We need the dummy sensor tower that sits on top of a low-cost robot vacuum, purely for looks. It stands on a flat panel 2 mm thick, whose top is 55 mm above the floor, and the robot must pass under furniture with 75 mm of clearance. Measured from the tower's centre, the panel has two 5.9 mm holes at 10 mm left and right. Under them lies a 1.8 mm deck with 2.9 mm holes on the same axes, open to a screwdriver from below. A 14 mm square button with 5.5 mm corner radii is centred 29 mm to the right and 14.5 mm ahead, and must stay free. Behind the tower a lid swings up and must open fully: it then leans 10 degrees forward, with its lower edge 56.6 mm above the floor, and at a height of 64 mm its face is 20.2 mm behind the tower's centre. A silver film, 35 mm square with 15 mm corners and 0.3 mm thick, goes on top. A low furniture edge can push sideways with about 2 N. Quantity: 100,000 a year.

Nothing may show from above, so the cap is held by two 2.6 mm screws from below. Its bosses, 5.6 mm across, pass through the panel's holes, which locate it, and stand on the deck.

It is moulded in ABS as an open shell, with 1.8 mm walls and a roof that is 1.7 mm thick under the film. The tower is a 41 mm rounded square that rises 9 mm above the panel, 64 mm from the floor. Its sides have 3 degrees of draft, so it leaves the mould without slides. With the 1.5 mm rounding of the top edge, this draft also keeps the tower about 0.35 mm clear of the open lid.

A collar 46.4 mm wide and 1.2 mm high forms the tower's foot. Its 20 mm corners matter: they leave about 0.7 mm to the button. A groove 0.7 mm wide and 0.3 mm deep draws a shadow line round the tower. The film lies in a recess as deep as it is thick, 0.15 mm larger all round, so its edge can't be picked up easily.

CAD program (CadQuery, mm):

```python
"""Cap."""

import math
import cadquery as cq

WALL = 1.8  # shells
SEAT_DRAFT = 0.6  # ribs, bores and deep walls
LEAD = 0.3  # lead-in chamfer
PILOT = 2.1
BOSS = 5.6
DECK = 53
TOP = 55
CAP_Y, CAP_H = 51.5, 9
COLLAR, COLLAR_H = (46.4, 20), 1.2
TURRET = (41, 17.5)
DISC, DISC_T = (35, 15), 0.3
CAP_SCREWS = [(-10, CAP_Y), (10, CAP_Y)]


def lean(height, draft=SEAT_DRAFT):
    return height * math.tan(math.radians(draft))


def square(size, grow=0):
    """A rounded square (width, corner radius), grown all round."""
    width = size[0] + 2 * grow
    return cq.Sketch().rect(width, width).vertices().fillet(size[1] + grow)


def slab(outline, z0, z1, draft=0):
    """An outline extruded from z0 up to z1, narrowing by the draft."""
    return cq.Workplane("XY", origin=(0, 0, z0)).placeSketch(outline).extrude(z1 - z0, taper=draft)


def pilot(d, mouth, end):
    """A cored hole with a lead-in and draft; it has its size 2.5 in from the mouth."""
    r = d / 2 + lean(2.5)
    return (
        cq.Workplane("XZ")
        .polyline([(0, mouth), (r + LEAD, mouth), (r, mouth + LEAD), (r - lean(end - mouth), end), (0, end)])
        .close()
        .revolve(360, (0, 0, 0), (0, 1, 0))
    )


crown, moat = TOP + CAP_H, 0.7
bosses = [(x, y - CAP_Y) for x, y in CAP_SCREWS]

collar = slab(square(COLLAR), TOP, TOP + COLLAR_H).faces(">Z").edges().fillet(0.8)
collar = collar.cut(slab(square(TURRET, moat), TOP + COLLAR_H - 0.3, crown))  # shadow line round the turret

turret = slab(square(TURRET), TOP, crown, 3).faces(">Z").edges().fillet(1.5)
turret = turret.cut(slab(square(DISC, 0.15), crown - DISC_T, crown))

cap = collar.union(turret).cut(slab(square(TURRET, -WALL), TOP, crown - 2, 3))

# screw bosses, which widen to their foot
posts = (
    cq.Workplane("XY", origin=(0, 0, DECK))
    .pushPoints(bosses)
    .circle(BOSS / 2)
    .extrude(crown - 2 - DECK, taper=-SEAT_DRAFT)
)
cap = cap.union(posts)
for x, y in bosses:
    cap = cap.cut(pilot(PILOT, DECK, crown - 2).translate((x, y, 0)))

result = cap
```
